Design the body shell between the 190 °C lower plate of a household waffle maker and its base; 60,000 are made a year. It must shed spilt batter and let warm air out at the back. Datum: worktop below the machine's centre, y back, z up. The plate's rim ends at z 75 and is 268 × 185 mm inside; its hinge feet, 21 × 37 mm, stand at x ±67.5 and reach y 129. Inside the rim the plate hangs lower: its moat to z 74.5, and its 218 × 111 mm pan, with ribs and legs, to z 51. The shell rests at z 19.6. A 0.6 mm sheet band, 284 × 214 mm at z 19 with its sides leaning in 3.5°, wraps front and sides to z 61.5 and back to y 60, with screws at y 54, z 55. Controls need a front opening 180 mm wide, up to z 59. A heat shield at z 42 to 43 is clamped at (±114, ±58) by 3.5 mm screws from below. Cord and conduit grommets need 12 mm rear holes at (x, z) (−30, 28) and (42, 36.9).

So close to a 190 °C plate a common thermoplastic would soften, so the shell is moulded in phenolic, with 3 mm walls (2.35 mm behind the band), and painted.

- **Spills:** a 1.4 mm lip rises to z 77, 2 mm up inside the plate's rim. Batter that runs over the rim drips on the rounded shoulder outside it.
- **Band:** it lies flush in a recess, and the shoulder covers its top edge. Pads inside the walls take its screws.
- **Clamping:** four towers reach down to the shield, and 6.5 mm collars enter its holes to place it. They are cored from above to avoid lumps.
- **Air:** 17 slots, 3 × 14 mm, are centred at z 53, above the shield, under a small eave.
- **Hinge:** two hollow columns continue the body under the plate's feet.

The main pull is vertical. Slides form the band's recess, the front opening and the rear openings; the band's screw holes are drilled.

CAD program (FreeCAD, mm):

```python
"""Housing."""

from math import radians, tan, sin, cos

import FreeCAD as App
import Part
from FreeCAD import Vector

WALL, CORNER_R = 2.5, 1.2
RIM = (137, 95.5, 39.5)
SKIRT_T = 2.9
SKIN = 0.6
GROMMET_D = 12
CLIP_T = 0.6
HINGE_X = 67.5
BAND, BAND_Z, BAND_TOP, BAND_LEAN, BAND_END = (142, 107, 45.6), 19, 61.5, 3.5, 60
BAND_SCREW_Y, BAND_SCREW_Z = BAND_END - 6, BAND_TOP - 6.5
HOUSING_FOOT, SEAM_Z, HOUSING_TOP = BAND_Z + SKIN, BAND_TOP + 0.1, 74.5
HOUSING_WALL, NOTCH_X, NOTCH_Z, LIP_TOP, LIP_T = 3, 91, 59.5, 77, 1.4
OUTLETS, OUTLET_W, OUTLET_H, OUTLET_PITCH, OUTLET_Z = 17, 3, 14, 6, 53
COLUMN, COLUMN_Y = (11, 19, 4), 109.5
TOWERS, SHIELD_Z = [(x * 114, y * 58) for x in (-1, 1) for y in (-1, 1)], 42
TOWER_D, TOWER_COLLAR = 9.5, 6.5  # the collars enter the shield
CORD_X = -30
CORD_Z = 28
CONDUIT_X, CONDUIT_D = 42, 9
CONDUIT_Z = SHIELD_Z - CLIP_T - CONDUIT_D / 2
LOWER_SHIELD = dict(t=1)


def slope(degrees):
    return tan(radians(degrees))


def inset(outline, by):
    return tuple(size - by for size in outline)


def rounded(outline, z, y=0):
    """The wire of a rounded rectangle: half its length, half its width and its corner radius."""
    a, b, r = outline
    corners = [(a - r, b - r), (r - a, b - r), (r - a, r - b), (a - r, r - b)]
    arcs = [
        Part.makeCircle(r, Vector(cx, y + cy, z), Vector(0, 0, 1), 90 * i, 90 * i + 90)
        for i, (cx, cy) in enumerate(corners)
    ]
    edges = []
    for arc, following in zip(arcs, arcs[1:] + arcs[:1]):
        edges += [arc, Part.makeLine(arc.Vertexes[-1].Point, following.Vertexes[0].Point)]
    return Part.Wire(edges)


def stack(*rows, ruled=True):
    """A loft through rounded rectangles: rows of (z, outline) or (z, outline, y of its middle)."""
    sections = [rounded(outline, z, *y) for z, outline, *y in rows]
    return Part.makeLoft(sections, True, ruled, False, 8)


def slab(outline, z0, z1, draft=0):
    """The outline at z0, run to z1 and narrowed by the draft."""
    return stack((z0, outline), (z1, inset(outline, abs(z1 - z0) * slope(draft))))


def peg(d, z0, z1, draft):
    """A round of diameter d at z0, run to z1 and narrowed by the draft."""
    height = abs(z1 - z0)
    return Part.makeCone(
        d / 2, d / 2 - height * slope(draft), height, Vector(0, 0, z0), Vector(0, 0, z1 - z0)
    )


def boss(d, top, floor):
    """A drafted round with a fillet at its root."""
    way = 1 if top > floor else -1
    root_r = d / 2 + abs(top - floor) * slope(1)
    base = Part.makeCylinder(root_r + 0.9, 0.2, Vector(0, 0, floor), Vector(0, 0, -way))
    body = peg(d, top, floor, -1).fuse(base)
    root = [
        e for e in body.Edges if isinstance(e.Curve, Part.Circle) and abs(e.Curve.Radius - root_r) < 0.01
    ]
    return body.makeFillet(0.8, root)


def spread(places, body):
    """A copy of the body at each place."""
    return [body.translated(Vector(*place)) for place in places]


def bore(mouth, way, d, depth):
    r = d / 2
    tip = Part.makeCone(r, 0, r * slope(31), mouth + way * depth, way)
    return Part.makeCylinder(r, depth, mouth, way).fuse(tip)


def round_top(body, radius):
    """The body with a fillet around its top face."""
    top = max(body.Faces, key=lambda f: f.CenterOfMass.z)
    return body.makeFillet(radius, top.Edges)


def band_outline(z, depth=0):
    """The band's outline at the height z, so far under its face."""
    return BAND[0] - (z - BAND_Z) * slope(BAND_LEAN) - depth, BAND[1] - depth, BAND[2] - depth


HOUSING_HOLES = [
    (
        Vector(x * band_outline(BAND_SCREW_Z)[0], BAND_SCREW_Y, BAND_SCREW_Z),
        Vector(-x * cos(radians(BAND_LEAN)), 0, -sin(radians(BAND_LEAN))),
        2.5,
        7.2,
    )
    for x in (-1, 1)
]


def housing_form(depth, foot, top, corner=0):
    """Wall, silver shoulder and the two columns under the hinge, so far under the outer face and rounded at the top. It is flush with the band."""
    a, b, r = band_outline(SEAM_Z, depth)
    seam = (SEAM_Z, (a, b - 0.3, r), -0.3)  # draft for the back wall
    shoulder = stack(
        seam,
        (68, (a - 1.1, b - 4.5 - depth / 5, r - 2.6)),
        (HOUSING_TOP, (a - 2.7, b - 11.7 - depth / 3, r - 6)),
        ruled=False,
    )
    above = Part.makeBox(400, 400, 20, Vector(-200, -200, top))
    form = stack((foot, band_outline(foot, depth)), seam).fuse(shoulder).cut(above)
    column = slab(inset(COLUMN, depth), min(HOUSING_TOP - depth, top), foot, -1)
    if corner:
        form = round_top(form, corner)
        column = round_top(column, 0.9)
    columns = spread([(x * HINGE_X, COLUMN_Y) for x in (-1, 1)], column)
    form = form.fuse(columns).removeSplitter()
    if not depth:
        # the upright corners between the columns and the back wall
        uprights = [
            e
            for e in form.Edges
            if abs(abs(e.CenterOfMass.x) - HINGE_X) < COLUMN[0] + 2
            and BAND[1] - 12 < e.CenterOfMass.y < BAND[1] + 1
        ]
        form = form.makeFillet(CORNER_R, uprights)
    return form


def band_seat():
    """The recess in which the band lies; the shoulder covers its top edge, and the back wall its ends."""
    levels = ((HOUSING_FOOT, 1.3), (HOUSING_FOOT + 2 * SKIN, 0), (SEAM_Z, 0))
    return Part.makeBox(
        320, 125 + BAND_END + 0.2, SEAM_Z - HOUSING_FOOT, Vector(-160, -125, HOUSING_FOOT)
    ).cut(stack(*[(z, band_outline(z, SKIN + 0.05 + bevel)) for z, bevel in levels]))


def panel_notch():
    return slab((NOTCH_X, 52, 1.5), BAND_Z, NOTCH_Z, 1).translated(Vector(0, -BAND[1] - 45, 0))


REAR_HOLES = [(CORD_X, CORD_Z), (CONDUIT_X, CONDUIT_Z)]

deck, lip, shield_top = HOUSING_TOP - 2, inset(RIM, SKIRT_T + 0.5), SHIELD_Z + LOWER_SHIELD["t"]
pads = spread(
    [(x * 138, BAND_SCREW_Y) for x in (-1, 1)],
    slab((7.5, 4.5, 2), BAND_SCREW_Z - 5, HOUSING_TOP, -1),
)  # take the band's screws

housing = (
    housing_form(0, HOUSING_FOOT, HOUSING_TOP + 1)
    .cut(band_seat())
    .cut(housing_form(HOUSING_WALL, HOUSING_FOOT - 1, deck - WALL, CORNER_R).cut(pads))
    .fuse(slab(lip, HOUSING_TOP, LIP_TOP, 3))  # rises inside the plate's rim, so that spills run off outward
    .cut(slab(inset(lip, LIP_T + 0.1), LIP_TOP, deck, 3))
)

# leaves a ledge with four corner webs
web = Part.Face(rounded((20, 21, 6), deck - WALL - 1)).extrude(Vector(0, 0, 2 * WALL))
webs = spread([(x * 1.12, y * 1.25) for x, y in TOWERS], web)
opening = Part.Face(rounded((127, 86, 10), deck - WALL - 1)).extrude(Vector(0, 0, 2 * WALL)).cut(webs)
housing = housing.cut(opening)

housing = (
    housing.fuse(spread(TOWERS, boss(TOWER_D, shield_top, deck - WALL)))
    .fuse(spread(TOWERS, peg(TOWER_COLLAR, shield_top, SHIELD_Z + 0.2, 15)))
    .cut(spread(TOWERS, peg(5, deck, SHIELD_Z + 15, 1)))
    .cut(spread(TOWERS, peg(3.15, SHIELD_Z, SHIELD_Z + 15, 0.6)))
    .cut(panel_notch())
)

rear_holes = [
    Part.makeCylinder(GROMMET_D / 2, 10, Vector(x, BAND[1] - 0.2 - 5, z), Vector(0, 1, 0))
    for x, z in REAR_HOLES
]
outlets = spread(
    [((i - (OUTLETS - 1) / 2) * OUTLET_PITCH, BAND[1], OUTLET_Z) for i in range(OUTLETS)],
    slab((OUTLET_W / 2, OUTLET_H / 2, 1.2), 0, 6, 2).rotated(Vector(0, 0, 0), Vector(1, 0, 0), 90),
)  # warm air leaves above the shield
eave = slab((OUTLETS * OUTLET_PITCH / 2 + 1, 3, 2.5), SEAM_Z, SEAM_Z + WALL, 25).translated(
    Vector(0, BAND[1] - 1, 0)
)  # an eave over the outlets
housing = housing.cut(rear_holes).cut(outlets).fuse(eave)

for hole in HOUSING_HOLES:
    housing = housing.cut(bore(*hole))

result = housing.removeSplitter()
Part.show(result)
```
